A wooden front leg, 40 mm across, must be held square under a solid wood worktop that is weak across its grain. Sizes in mm from the leg's axis; "rear" is towards the cabinet.

- The leg comes on a steel bar, 19.05 across, to be welded in from below. The leg's end then bears on the part.
- Worktop above: M8 threads at the corners of a 60 square about the axis. Screws are countersunk, heads 17.9 across.
- Cabinet: its front edge is 190 to the rear. There, under the worktop, is a seat 34 wide, 7 high and 80 long.
- Load: 150 N at the leg's foot, 711 below, from any side.
- The worktop swells front to back by several millimetres; the cabinet joint must allow that.
- Knees pass below.
- 4,000 a year.

The knock brings 150 x 711 = 107 N·m. Four screws in the worktop alone would bend it across its grain, so the plate grows a tang that reaches 60 mm into the cabinet's seat. It lies there unscrewed and slides as the worktop swells.

At the tang's tip, 250 from the leg, the force is 427 N. The weakest section is the rear screw row: 427 x 220 mm over 364 mm³ is 258 MPa, with the countersinks counted as missing metal. In S355 that holds. A 5 mm plate would reach about 416 MPa, past yield, so I use 6.35, which also fits the 7 mm seat.

The plate is 90 square about the leg, then tapers to 30 wide at 180, roughly following the falling moment. The screw heads clear the leg by 13 mm. A 19.3 hole locates the bar for welding. The outline is laser cut with R8 corners, and the holes are 9.5 for easy fitting.

The model, in OpenSCAD:

```openscad
// Leg plate.

$fn = 96;

PLATE_W = 90;
PLATE_T = 6.35;
PLATE_R = 8;
PLATE_PITCH = 60;
PLATE_HOLE = 9.5;
TANG_W = 30;  // the plate's tang carries the leg's moment back to the cabinet
TANG_START = 180;
TANG_END = 250;
SPIGOT_HOLE = 19.3;
SINK_8 = 17.9;

eps = 0.01;

// Corners (x, y), clockwise: a square about the leg, which tapers to the tang.
module leg_plate_outline() {
    half = [
        [-PLATE_W / 2, -PLATE_W / 2],
        [-PLATE_W / 2, PLATE_W / 2],
        [-TANG_W / 2, TANG_START],
        [-TANG_W / 2, TANG_END]
    ];
    polygon(concat(half, [for (i = [3:-1:0]) [-half[i][0], half[i][1]]]));
}

// Through hole with a 90 degree countersink in the underside.
module csk_hole() {
    translate([0, 0, -eps])
        cylinder(d = PLATE_HOLE, h = PLATE_T + 2 * eps);
    translate([0, 0, -eps])
        cylinder(r1 = SINK_8 / 2 + eps, r2 = 0, h = SINK_8 / 2 + eps);
}

difference() {
    // inner and outer corners are both rounded
    linear_extrude(height = PLATE_T)
        offset(r = -PLATE_R)
            offset(r = 2 * PLATE_R)
                offset(delta = -PLATE_R)
                    leg_plate_outline();

    translate([0, 0, -eps])
        cylinder(d = SPIGOT_HOLE, h = PLATE_T + 2 * eps);

    // worktop screws
    for (x = [-1, 1], y = [-1, 1])
        translate([x * PLATE_PITCH / 2, y * PLATE_PITCH / 2, 0])
            csk_hole();
}
```
